In a prosthetic hand, five small lead screws each run against a ball thrust bearing that takes load one way only. This part supports the screw beside its gear and takes the load the other way.

Depths count inward from the housing's end face, on the screw's axis.
- Housing: tapped M10 × 0.75, 3.6 mm deep.
- Screw: 3.96 mm journal, then a 7 mm collar whose near face lies at 2.4 mm.
- Gear: 25 teeth, module 0.5, its near face 0.5 mm outside the end face, so nothing may stand proud.
- Thrust on the collar's face: up to 255 N, when a drive stalls while opening; up to about 1,450 N, with the screw at rest, when 100 N pushes on the back of the thumb's tip, whose leverage on the screw is about 14.5 to 1 when the thumb is fully open.
- Tooth force: 13 N; about 1,400 rev/min, in short runs.
- End play must be settable to 0.05 mm at assembly.
- Greased, no upkeep; 1,500 a year.

A plain bearing this short has to carry both a journal and a thrust face, so I turn it from phosphor bronze, which runs well on stainless steel with grease.

The outside is threaded M10 × 0.75 over the full 2.35 mm. Screwed in flush with the housing's end face, it leaves 0.05 mm to the collar at 2.4 mm; turning it sets the play exactly, and retaining compound on its thread, kept off the journal, then holds it there. A 0.4 mm chamfer on the inner end starts the thread.

The 4 mm bore gives the journal 0.04 mm of clearance. The gear's middle lies 3.2 mm outside the bearing's, and the nut steadies the screw at least 9.7 mm inside it, so the tooth force of 13 N loads the journal with up to 17 N. On 3.96 × 2.35 mm that is only 1.8 MPa. The collar's ring is about 24 mm² after the holes, so 255 N makes 11 MPa, which occurs only in a stall. The push on the thumb makes 60 MPa there, at rest, and bends the disc between collar and thread: 1,450 N × 2 mm / 2π is 460 N mm, or about 370 MPa across a pin hole. The bronze must therefore be hard-drawn bar, which yields near 400 MPa. That margin is thin, though a flat section gives way right through only at half as much again.

Two 1.2 mm holes on a 6.5 mm circle take a pin driver. A hexagon head would not fit in the 0.5 mm before the gear.

The part in FreeCAD (millimetres):

```python
"""Bearing gland. Carries the screw beside its gear and takes a push on the digit's back. A pin driver sets it to 0.05 of end play."""

import FreeCAD as App
import Part
from FreeCAD import Vector

Z = Vector(0, 0, 1)
SIDES = (1, -1)

SCREW_D = 4
GLAND_D, GLAND_T, GLAND_PCD = 10, 2.35, 6.5


def lathe(*corners):
    """Revolves a half section (r, z) about z."""
    points = [Vector(r, 0, z) for r, z in corners]
    face = Part.Face(Part.makePolygon(points + points[:1]))
    return face.revolve(Vector(0, 0, 0), Z, 360)


GLAND_SECTION = [(SCREW_D / 2, 0), (GLAND_D / 2, 0), (GLAND_D / 2, GLAND_T - 0.4), (GLAND_D / 2 - 0.4, GLAND_T), (SCREW_D / 2, GLAND_T)]
GLAND_HOLES = [Part.makeCylinder(1.2 / 2, GLAND_T + 2, Vector(s * GLAND_PCD / 2, 0, -1), Z) for s in SIDES]

part = lathe(*GLAND_SECTION).cut(GLAND_HOLES)

result = part
Part.show(result)
```
